A small off-road wheel has a rim in two halves that meet at the tyre's middle plane, so that the tyre needn't be levered on. Design the inboard half; we need 72 a year, and no press tool will be made.

The tyre is a 13 x 5.00-6 with an inner tube, whose valve passes through the well of the outboard half. Its bead sits at 152 mm diameter, and the rim is 3.25 inches (83 mm) wide between its flanges, half of that on this side. The flange is 178 mm across.

The hub centres the rim on a 29.7 mm spigot, 4.5 mm long, that must reach through both halves. It holds them with four M8 bolts on a 64 mm circle. Five M6 bolts on a 96 mm circle join the halves, and their heads are 10 mm across flats.

The wheel carries 1,055 N, takes blows of 2.5 kN and passes 44 N m. It runs in mud and grit, and the tube must not be cut.

For 72 pieces a year without a press tool, I spin the half from a round blank of 2 mm S355. One turned former gives the whole profile, provided that the piece can leave it. So the radius only grows from the disc outward: 63 mm at the foot of the well, 68 mm at its top, 75 to 76 mm at the bead seat and 89 mm at the flange's lip. Nothing undercuts, and every bend has an inside radius of 4 mm, which is also kind to the tube.

The flat disc lies on the tyre's middle plane. Two discs make 4 mm, so the hub's 4.5 mm spigot passes both. The bore is 30 mm.

Holes of 9 mm on the 64 mm circle and 6.6 mm on the 96 mm circle are drilled in a jig after spinning, so that they sit true to the spun profile. At 44 N m each M8 bolt passes only 44 / (4 × 0.032) = 344 N. Powder coating keeps rust off.

The model, in OpenSCAD:

```openscad
// Rim half. The inboard half, whose well is unbroken.

$fn = 96;
eps = 0.01;

CLEAR_6 = 6.6;
CLEAR_8 = 9;
RIM_T = 2;
RIM_BEND = 4;
RIM_BORE = 30;
RIM_LINE = [[63, 0], [68, 18], [75, 24], [76, 41], [85, 42], [89, 46]];  // tyre side, radius and height: a 6 x 3.25 inch rim
HUB_BOLTS = 4;
HUB_CIRCLE = 64;
RIM_BOLTS = 5;
RIM_CIRCLE = 96;
RIM_FN = 180;
ARC_STEP = 6;  // degrees per facet of a bend

RIM_PATH = [[RIM_BORE / 2, 0], each RIM_LINE];

function unit(v) = v / norm(v);
function reversed(list) = [for (i = [len(list) - 1 : -1 : 0]) list[i]];

// Points of the arc that rounds the corner p between its neighbours a and b.
function arc(a, p, b, radius) =
    let (
        before = unit(p - a),
        after = unit(b - p),
        turn = atan2(cross(before, after), before * after),
        side = sign(turn),
        start = p - before * radius * tan(abs(turn) / 2),
        centre = start + side * radius * [-before.y, before.x],
        from = atan2(start.y - centre.y, start.x - centre.x),
        steps = ceil(abs(turn) / ARC_STEP)
    )
    [for (i = [0 : steps]) centre + radius * [cos(from + turn * i / steps), sin(from + turn * i / steps)]];

// A closed outline; a third number rounds that corner.
module outline(points) {
    n = len(points);
    xy = [for (p = points) [p.x, p.y]];
    polygon([
        for (i = [0 : n - 1])
            each len(points[i]) > 2
                ? arc(xy[(i + n - 1) % n], xy[i], xy[(i + 1) % n], points[i][2])
                : [xy[i]]
    ]);
}

// Corners, with their radii, of the face that lies `depth` to the left of a bent sheet's `line`.
function skin(line, thickness, radius, depth) =
    let (
        last = len(line) - 1,
        ways = [for (i = [0 : last - 1]) unit(line[i + 1] - line[i])]
    )
    [
        for (i = [0 : last])
            let (
                before = ways[max(i - 1, 0)],
                after = ways[min(i, last - 1)],
                sum = before + after,
                corner = line[i] + [-sum.y, sum.x] * depth / (1 + before * after),
                turn = cross(before, after)
            )
            abs(turn) < 1e-9
                ? corner
                : [corner.x, corner.y, radius + (turn > 0 ? thickness - depth : depth)]
    ];

// Section of a bent sheet that lies to the left of `line`.
module bent(line, thickness, radius) {
    outline([
        each skin(line, thickness, radius, 0),
        each reversed(skin(line, thickness, radius, thickness))
    ]);
}

module bolt_holes(count, circle_d, d) {
    for (k = [0 : count - 1])
        rotate([0, 0, k * 360 / count])
            translate([circle_d / 2, 0, -eps])
                cylinder(d = d, h = RIM_T + 2 * eps);
}

difference() {
    rotate_extrude($fn = RIM_FN)
        bent(RIM_PATH, RIM_T, RIM_BEND);
    bolt_holes(HUB_BOLTS, HUB_CIRCLE, CLEAR_8);
    bolt_holes(RIM_BOLTS, RIM_CIRCLE, CLEAR_6);
}
```
